Seal the joint between a cable box and the column that it is bolted to. Air passes from one to the other through a round 14 mm way; take its centre as datum.

The box's face is 44 mm wide and reaches 32 mm above the datum and 18 mm below. The column's flat is 44.2 mm wide there. Two M5 screws at x = ±15, level with the way, pull the faces together and pass through the joint. Their holes in the box are 5.5 mm.

The air inside is at up to 0.05 bar, and the outside is hosed. The box must not rock on the joint when someone pulls at its plugs. We build 600 units a year.

Three holes need sealing: the air way and both screws. One flat sheet does it all and needs no groove in either metal part. I choose NBR, cut on a steel-rule die, which is cheap to make for a flat shape.

The sheet covers the whole 44 by 50 mm face, with 1 mm corners. A small ring round the way would leave the box standing on its middle, free to rock.

It is 0.5 mm thick and stays within about 0.01 mm of that, because rubber keeps its volume and can't flow aside in so thin and wide a sheet. Two M5 screws at some 5 kN each press its 1990 mm² with 5 MPa, a thousand times the air's 0.005 MPa. That seals between flat faces, but the sheet won't follow a bowed one, which must be milled flat first. Thin rubber keeps the joint stiff.

The way's hole is 14.4 mm, so the edge doesn't creep into the air's path. The screw holes are 5.5 mm. Between way and screw hole 5 mm of rubber remains.

CAD program (FreeCAD, mm):

```python
"""Neck gasket."""

import FreeCAD as App
import Part
from FreeCAD import Vector

Z_REAR_BOX, Z_REAR_BOX_TOP = 154, 204
Z_PORT = 172
CLEAR = {2.5: 2.9, 3: 3.4, 4: 4.5, 5: 5.5, 6: 6.6, 8: 9}  # ISO 273, medium
GASKET_T = 0.5
NECK_W = 44
BOX_SCREW_X, WAY_D = 15, 14


def disc(diameter, low, high, x=0, y=0):
    return Part.makeCylinder(diameter / 2, high - low, Vector(x, y, low))


part = Part.makeBox(NECK_W, Z_REAR_BOX_TOP - Z_REAR_BOX, GASKET_T,
                    Vector(-NECK_W / 2, Z_REAR_BOX - Z_PORT, 0))
corners = [e for e in part.Edges if abs(e.Length - GASKET_T) < 1e-6]
part = part.makeFillet(1, corners)
part = part.cut(disc(WAY_D + 0.4, 0, GASKET_T))
for x in (-BOX_SCREW_X, BOX_SCREW_X):
    part = part.cut(disc(CLEAR[5], 0, GASKET_T, x))

result = part
Part.show(result)
```
